The free end of a long screw whirls inside a hollow sliding rod unless something steadies it. Design that piece.

All distances run forward from the shoulder where the screw's thread ends. A pin 6 mm across projects from it, with an E-clip, 11 mm across, whose groove begins at 3.25 mm. The rod's bore is 16 mm and moves 150 mm along the screw. At the hard stop the rod's end plug, hollowed to 12 mm to clear pin and clip, comes to within 3.2 mm of the shoulder.

The screw turns at up to 207 rpm and the piece may turn with it or stand still. It carries no thrust, only light side load, in grease, from -15 to +45 °C. Air must be able to pass it as the rod moves. Quantity: 30,000 a year.

A plain ring in acetal is enough: it slides on both aluminium and steel with little grease, and it moulds in one simple cavity.

It is 15.7 mm outside, 0.15 mm a side in the rod, and its 6.15 mm bore turns freely on the pin. At 3 mm thick it keeps 0.25 mm of end play before the clip, and still fits in the 3.2 mm that the end plug leaves at the hard stop.

One side has a flat, 0.6 mm deep. It gives air a wider way past the ring than the 0.15 mm gap, and it sinks the moulding gate below the sliding surface. The front edges have 0.3 mm chamfers, so the ring enters the rod easily.

The part in CadQuery (millimetres):

```python
"""Tip guide. Z = 0 is its front face, and Z runs back to the face at Z = 3 that meets the screw's shoulder."""

import cadquery as cq

LEAD_IN = 0.3
GATE_FLAT = 0.6  # sinks the gate of a round moulding, and lets air past it
PIN_END_D = 6
TIP_GUIDE_D, TIP_GUIDE_T, TIP_GUIDE_PLAY = 15.7, 3, 0.15

ring = (
    cq.Workplane("XY")
    .circle(TIP_GUIDE_D / 2)
    .circle((PIN_END_D + TIP_GUIDE_PLAY) / 2)
    .extrude(TIP_GUIDE_T)
    .faces("<Z")
    .edges()
    .chamfer(LEAD_IN)
)
beyond_flat = (
    cq.Workplane("YZ")
    .workplane(offset=TIP_GUIDE_D / 2 - GATE_FLAT)
    .rect(2 * TIP_GUIDE_D, 2 * TIP_GUIDE_D)
    .extrude(2 * GATE_FLAT)
)

result = ring.cut(beyond_flat)
```
